In a robot's forearm, a rotary ball screw nut lifts the tool shaft. Its fixed ring needs a support on the frame, in line with a second nut below. Datum: shaft axis, x toward the nose, z = 0 on the frame's bosses, in mm.

- Frame: M4 threads at (24, ±24) and (-24, ±36.5), 4 mm dowels at (10, ±32.5).
- Nut ring: 42 across, from z = 5 up; above it a 54 flange with six M3 holes on a 48 circle, whose underside lies at z = 10.
- A pulley skirt, 36 across, turns inside the support up to z = 4.4.
- A post with an M5 stud, 9 long, stands at (-33, 0).
- Two columns of the cover, 23 across at z = 0 and 23.3 at z = 10, pass at (-8, ±43.5).
- The cover's nose runs round the front, centred on the shaft axis; its inside radius is 40 at z = 0 and 39.5 at z = 10.
- Axial force: 600 N peak, either way.
- Make 1,500 a year.

The flange's height sets the thickness at 10 mm, so the outline is laser cut from 6061 plate. The functional holes are then bored, reamed and tapped.

One 42 mm bore goes right through. Its upper half centres the nut's ring over 4 mm between the chamfers, and its lower half leaves 3 mm all round the turning skirt.

Screws alone would leave the nut free to shift within their clearance and bind the shaft against the lower nut. Two reamed dowel holes fix its place, and the M4 screws only clamp. At peak each screw carries 600/4 = 150 N.

A full plate would run into the cover's columns. The part is therefore a ring 59 mm across with four arms 10 mm wide; each front arm also takes in a dowel. The rear arms pass the columns closely. The front arms reach 39 mm from the axis, and clear the cover's nose by 0.5 mm. A lobe 12 mm wide holds the M5 thread for the post. Fillets of 3 mm join the arms to the ring.

CAD program (CadQuery, mm):

```python
"""Screw nut support."""

import math
import cadquery as cq

LINK_2 = 130
CLEAR = {3: 3.4, 4: 4.5, 5: 5.5, 6: 6.6, 8: 9}  # ISO 273 medium
LEAD_IN = 0.5
SUPPORT_SCREWS = [(x, s * y) for x, y in ((154, 24), (106, 36.5)) for s in (-1, 1)]
SUPPORT_DOWEL_D, SUPPORT_DOWELS = 4, [(140, s * 32.5) for s in (-1, 1)]  # put the screw nut on the spline nut's axis
PILLAR_AT = (97, 0)
NUT_RING_D = 42
NUT_CIRCLE = 48
SUPPORT_T, SUPPORT_R, SUPPORT_ARM_W, SUPPORT_LOBE_D = 10, 29.5, 10, 12

SUPPORT_HOLES, SUPPORT_DOWEL_HOLES, SUPPORT_STUD = ([(x - LINK_2, y) for x, y in places] for places in (SUPPORT_SCREWS, SUPPORT_DOWELS, [PILLAR_AT]))


def arm(start, end, width):
    """A round-ended bar from start to end."""
    dx, dy = end[0] - start[0], end[1] - start[1]
    return (
        cq.Workplane("XY")
        .center((start[0] + end[0]) / 2, (start[1] + end[1]) / 2)
        .slot2D(math.hypot(dx, dy) + width, width, math.degrees(math.atan2(dy, dx)))
        .extrude(SUPPORT_T)
    )


def support_body():
    """A ring with four arms and the pillar's lobe; each front arm takes in a dowel."""
    body = cq.Workplane("XY").circle(SUPPORT_R).extrude(SUPPORT_T)
    for places, width in ((SUPPORT_HOLES + SUPPORT_DOWEL_HOLES, SUPPORT_ARM_W), (SUPPORT_STUD, SUPPORT_LOBE_D)):
        for place in places:
            body = body.union(arm((0, 0), place, width))
    for screw, dowel in zip(SUPPORT_HOLES, SUPPORT_DOWEL_HOLES):
        body = body.union(arm(screw, dowel, SUPPORT_ARM_W))
    return (
        body.edges("|Z")
        .filter(lambda e: abs(math.hypot(e.Center().x, e.Center().y) - SUPPORT_R) < 0.01 and abs(e.Center().y) > 1)
        .fillet(3)
    )


def make_screw_nut_support():
    # A bored seat with its lead-in
    support = support_body().faces(">Z").workplane(origin=(0, 0, SUPPORT_T)).hole(NUT_RING_D)
    support = support.edges(cq.selectors.NearestToPointSelector((0, 0, SUPPORT_T))).chamfer(LEAD_IN)

    top = cq.Workplane("XY", origin=(0, 0, SUPPORT_T))
    support = support.cut(top.polarArray(NUT_CIRCLE / 2, 0, 360, 6).circle(3 / 2).extrude(-SUPPORT_T))
    for places, d in ((SUPPORT_HOLES, CLEAR[4]), (SUPPORT_DOWEL_HOLES, SUPPORT_DOWEL_D + 0.01), (SUPPORT_STUD, 5)):
        support = support.faces(">Z").workplane(origin=(0, 0, SUPPORT_T)).pushPoints(places).hole(d)
    return support


result = make_screw_nut_support()
```
